- What it does: holds a drone's arm down in its saddle. At full power 78 N lifts the arm, 333 mm further out. The body, further in, shares the bending.
- Datum: the arm's axis at the saddle's middle; outward is positive.
- Arm: 30 mm tube up to +14 mm, then a 33 mm sleeve.
- Saddle below: 60 mm long, its top face 0.5 mm under the axis. It has 4.5 mm holes for M4 bolts at ±21 mm along and ±22.5 mm across, which go on through the platform.
- The pair must clamp the arm, and the cap must come off from above when an arm is changed.
- Outdoors, in sun. 80 a year.

If the body took none of the bending, the arm would tip about the inner pair of bolts, and 78 N x 354 / 42 would put about 660 N on the outer pair. M4 bolts hold that easily, so the question is which way the plastic is pulled. I print the cap in ASA, standing on end. Its layers then run round the tube like hoops, and thrust pulls along them instead of peeling them apart. Half infill is enough.

An arch of 24 mm radius leaves 9 mm over the tube and 7.5 mm over the sleeve. It is trimmed to 46 mm wide. At each end a 16 x 58 mm foot, 14.5 mm high, takes two of the bolts.

The bolt heads sit in 8 mm counterbores, 11 mm above the axis, open from above for a long key. The underside starts 0.5 mm above the axis, which leaves a 1 mm gap to the saddle, so the bolts squeeze the arm and not the two prints.

The part in FreeCAD (millimetres):

```python
"""Root cap."""

import math

import FreeCAD as App
import Part
from FreeCAD import Vector

CLEAR4 = 4.5
QUADRANTS = [(1, 1), (-1, 1), (-1, -1), (1, -1)]
ARM_D = 30
BLOCK_R, BLOCK_L, BLOCK_W, BLOCK_WALL, BLOCK_GAP = 162, 60, 58, 16, 1
BLOCK_ARCH_R = 24
BLOCK_WAIST = 46
BLOCK_EAR_H = 15
BLOCK_SEAT_H = 11
BLOCK_BOLTS = [(21 * a, 22.5 * b) for a, b in QUADRANTS]
FOLD_R = 237
SLEEVE_D = 33
ROOT_SLEEVE_L = 61


def root_bore():
    """Half section of the seat: the tube inboard, the sleeve outboard."""
    step = FOLD_R - ROOT_SLEEVE_L - BLOCK_R - 0.2
    points = [(-BLOCK_L, 0), (BLOCK_L, 0), (BLOCK_L, SLEEVE_D / 2), (step, SLEEVE_D / 2), (step, ARM_D / 2), (-BLOCK_L, ARM_D / 2)]
    return Part.Face(Part.makePolygon([Vector(x, y, 0) for x, y in points + points[:1]]))


bottom = BLOCK_GAP / 2
shoulder = BLOCK_EAR_H - 1
half_waist = BLOCK_WAIST / 2
arch_y = math.sqrt(BLOCK_ARCH_R**2 - shoulder**2)

x = -BLOCK_L / 2
left = Vector(x, -arch_y, shoulder)
right = Vector(x, arch_y, shoulder)
sides = Part.makePolygon([
    left,
    Vector(x, -half_waist, shoulder),
    Vector(x, -half_waist, bottom),
    Vector(x, half_waist, bottom),
    Vector(x, half_waist, shoulder),
    right,
])
arc = Part.Arc(right, Vector(x, 0, BLOCK_ARCH_R), left).toShape()
arch = Part.Face(Part.Wire(sides.Edges + [arc])).extrude(Vector(BLOCK_L, 0, 0))

ears = []
for x in (-BLOCK_L / 2, BLOCK_L / 2 - BLOCK_WALL):
    ear = Part.makeBox(BLOCK_WALL, BLOCK_W, BLOCK_EAR_H - bottom, Vector(x, -BLOCK_W / 2, bottom))
    corners = [e for e in ear.Edges if e.BoundBox.ZLength > 1 and e.BoundBox.XLength < 0.1 and e.BoundBox.YLength < 0.1]
    ears.append(ear.makeFillet(2, corners))

part = arch.multiFuse(ears).removeSplitter()
part = part.cut(root_bore().revolve(Vector(0, 0, 0), Vector(1, 0, 0), 360))
for x, y in BLOCK_BOLTS:
    part = part.cut(Part.makeCylinder(CLEAR4 / 2, BLOCK_ARCH_R, Vector(x, y, 0)))
    part = part.cut(Part.makeCylinder(4, BLOCK_ARCH_R - BLOCK_SEAT_H, Vector(x, y, BLOCK_SEAT_H)))

result = part
Part.show(result)
```
